A mobile robot carries its 45 kg battery slung under a flat steel deck, and this part holds it there. The pack is 370 mm wide, 150 high and 560 long, and slides in lengthwise. Its underside must run 158.4 mm below the deck's underside, because a fixed connector at the far end floats by only 2 mm. Bought nylon strips go between: 1 mm thick under the pack, centred 150 mm either side of the middle, and 6 mm thick at each flank. At the entry end, two upright bars under the deck have their inner faces 195 mm from the middle and are to be joined to this part. The wheels have no springs, so allow twice the pack's weight. Nothing may hang lower than 175 mm below the deck. Twenty are needed a year.

The pack needs a floor, two guiding sides and open ends, so a trough does the whole job. I laser-cut it from 2.66 mm S235 sheet and bend it twice, at an inside radius of 3 mm. Its upper edges are welded to the deck.

The outside width is 390 mm, which brings the walls against the two bars. Inside, 384.7 mm less two 6 mm strips leaves 1.3 mm of play on each side of the pack, within the connector's float. The floor's underside lies 162 mm below the deck; sheet and glide strip together put the pack at its 158.4.

At twice the pack's weight each glide strip presses with about 450 N, 42 mm from the wall. That is 19 N m over a 560 mm long floor, or 29 MPa, so the floor needs no ribs. The trough is as long as the pack and supports it over its full length.

The part in FreeCAD (millimetres):

```python
"""Battery tray. x runs across the pack and y along it; z is the height above the ground, and the deck's underside is at z = 272.06."""

import FreeCAD as App
import Part
from FreeCAD import Vector

STEEL_T = 2.66
STEEL_R = 3
DECK_Z, DECK_T = 280, 7.94
BELLY_Z = 110
BATTERY = (370, 560, 150)
TRAY_X, TRAY_Y = 195, BATTERY[1] / 2


def block(x, bottom, top, radius):
    """A block as long as the tray, x to either side, with its two long bottom edges rounded."""
    box = Part.makeBox(2 * x, 2 * TRAY_Y, top - bottom, Vector(-x, -TRAY_Y, bottom))
    edges = [e for e in box.Edges if e.CenterOfMass.z < bottom + 1 and abs(e.CenterOfMass.x) > x - 1]
    return box.makeFillet(radius, edges)


top = DECK_Z - DECK_T
outer = block(TRAY_X, BELLY_Z, top, STEEL_R + STEEL_T)
inner = block(TRAY_X - STEEL_T, BELLY_Z + STEEL_T, top, STEEL_R)
tray = outer.cut(inner)

result = tray
Part.show(result)
```
